An upright guide roller keeps a cleaning robot on the edge of a solar table. Design the bracket that hangs its axle from a vertical plate. Datum: the axle's centre, at the top of the shield above the roller.

The axle is 12 mm across and rises 7.5 mm above the datum. An M5 end screw with a washer, 22 mm across and 4 mm thick, pulls it up tight. The plate's face is 13 mm behind the axle. It has two 5.5 mm holes, 28 mm to either side and 7 mm up, and the screws come through from its far side. A chain case overhangs the spot at 17 mm. When the robot jams, the table pushes the roller away from the plate with 750 N, centred 20 mm below the datum. The part lives outdoors. 600 a year.

The jam load tries to peel the bracket off the plate, so what counts is a stiff block with a flat back and deep threads. I mill it from 6061-T6, 72 x 26 x 14 mm.

Under 750 N the block tips about its upper back edge. The load acts 34 mm below that edge and the screws 7 mm below it, so each of the two M5 screws pulls with about 1.8 kN. Threads 14 mm deep in the aluminium hold that comfortably.

A slot 30 mm wide leaves a floor 8 mm thick around the axle, half a millimetre more than the axle rises, so the end screw clamps the block. The slot also sinks the 22 mm washer, and the screw's head ends about 2 mm below the chain case.

The 12 mm hole is reamed, since play there would tilt the roller, and its lower edge is chamfered to lead the axle in. The block is powder coated against the weather.

The model, in OpenSCAD:

```openscad
// Roller block.

$fn = 96;

MODULE_LENGTH = 2000;
SEAM = 20;
SPAN = 2 * MODULE_LENGTH + SEAM;
LEAD_IN = 0.5;
UPPER_BASE = 205;
PLATE_T = 8;
PLATE_OFF = 18;
UPPER_Y = SPAN + PLATE_OFF;
GUIDE_D = 78;
GUIDE_BEARING = [12, 28, 8];
GUIDE_SEAT = 8;  // thickness of the block at the axle
UPPER_GUIDE = [UPPER_BASE, SPAN + GUIDE_D / 2, -3];
BLOCK = [72, 26, 14];
BLOCK_SLOT = 30;
BLOCK_SCREW_X = 28;
BLOCK_THREAD = 14;
BLOCK_AXIS = UPPER_GUIDE[1] - UPPER_Y - PLATE_T;
SIDES = [1, -1];
eps = 0.01;

module axle_hole() {
    r = GUIDE_BEARING[0] / 2;
    translate([0, 0, -eps])
        cylinder(r = r, h = GUIDE_SEAT + 2 * eps);
    translate([0, 0, -eps])
        cylinder(r1 = r + LEAD_IN + eps, r2 = r, h = LEAD_IN + eps);
}

module block() {
    difference() {
        translate([-BLOCK[0] / 2, -BLOCK[1] / 2, 0])
            cube(BLOCK);
        translate([-BLOCK_SLOT / 2, -BLOCK[1] / 2 - eps, GUIDE_SEAT])
            cube([BLOCK_SLOT, BLOCK[1] + 2 * eps, BLOCK[2]]);
        axle_hole();
        for (side = SIDES)
            translate([side * BLOCK_SCREW_X, -BLOCK_AXIS - eps, BLOCK[2] / 2])
                rotate([-90, 0, 0])
                    cylinder(r = 5 / 2, h = BLOCK_THREAD + eps);
    }
}

block();
```
